Two places in a robot's wrist have a ball bearing that could creep out of its housing. One part should serve both.

- In both places a 6204 bearing (47 mm outside) lies flush with the housing's face. Only its outer ring may be touched.
- In the first place the housing is a 70 mm round boss. A second bearing, 70 mm bore, sits on the boss, also flush. Its inner ring must be held too.
- In the second place the part lies in a round recess, 82 mm across.
- A gear turns 10 mm above the face. Its hub, 28 mm across, passes through the middle.
- A bevel gear pushes the 6204 outward with about 0.8 kN at peak.
- It works in oil. 120 a year.

One flat ring can hold both bearings of the first place if it overlaps each. A 40 mm bore covers 3.5 mm of the 6204's outer ring all round and clears the gear's hub by 6 mm. An outside of 78 mm reaches 4 mm over the second bearing's inner ring and still fits the 82 mm recess of the other place.

The screws have to enter the boss between a 47 mm bore and a 70 mm outside. A 59 mm circle runs through the middle of that wall, which is 11.5 mm thick, so M4 is a sensible size. Four of them share 0.8 kN easily.

The ring is 4 mm thick. That takes the full countersink of an M4 head, so nothing stands up toward the gear, which stays 6 mm away. I cut it by laser from S235 sheet and countersink the four holes. A flat part needs no turning, and the oil keeps bare steel from rusting.

The model, in CadQuery:

```python
"""Retainer."""

import math
import cadquery as cq

CLEAR = {3: 3.4, 4: 4.5, 5: 5.5, 6: 6.6, 8: 9, 10: 11, 12: 13.5, 16: 17.5, 20: 22}


def polar(r, angle, at=(0, 0)):
    return at[0] + r * math.cos(math.radians(angle)), at[1] + r * math.sin(math.radians(angle))


def ring(circle, count, first=0, at=(0, 0)):
    return [polar(circle / 2, first + 360 * k / count, at) for k in range(count)]


RETAINER_D = 78
RETAINER = 4
RETAINER_SPOTS = ring(59, 4, 45)
RETAINER_BORE, RETAINER_SINK = 40, 2.24 * 4

retainer = (
    cq.Workplane("XY")
    .circle(RETAINER_D / 2)
    .circle(RETAINER_BORE / 2)
    .extrude(RETAINER)
    .faces(">Z")
    .workplane(origin=(0, 0, RETAINER))
    .pushPoints(RETAINER_SPOTS)
    .cskHole(CLEAR[4], RETAINER_SINK + 0.2, 90)
)

result = retainer
```
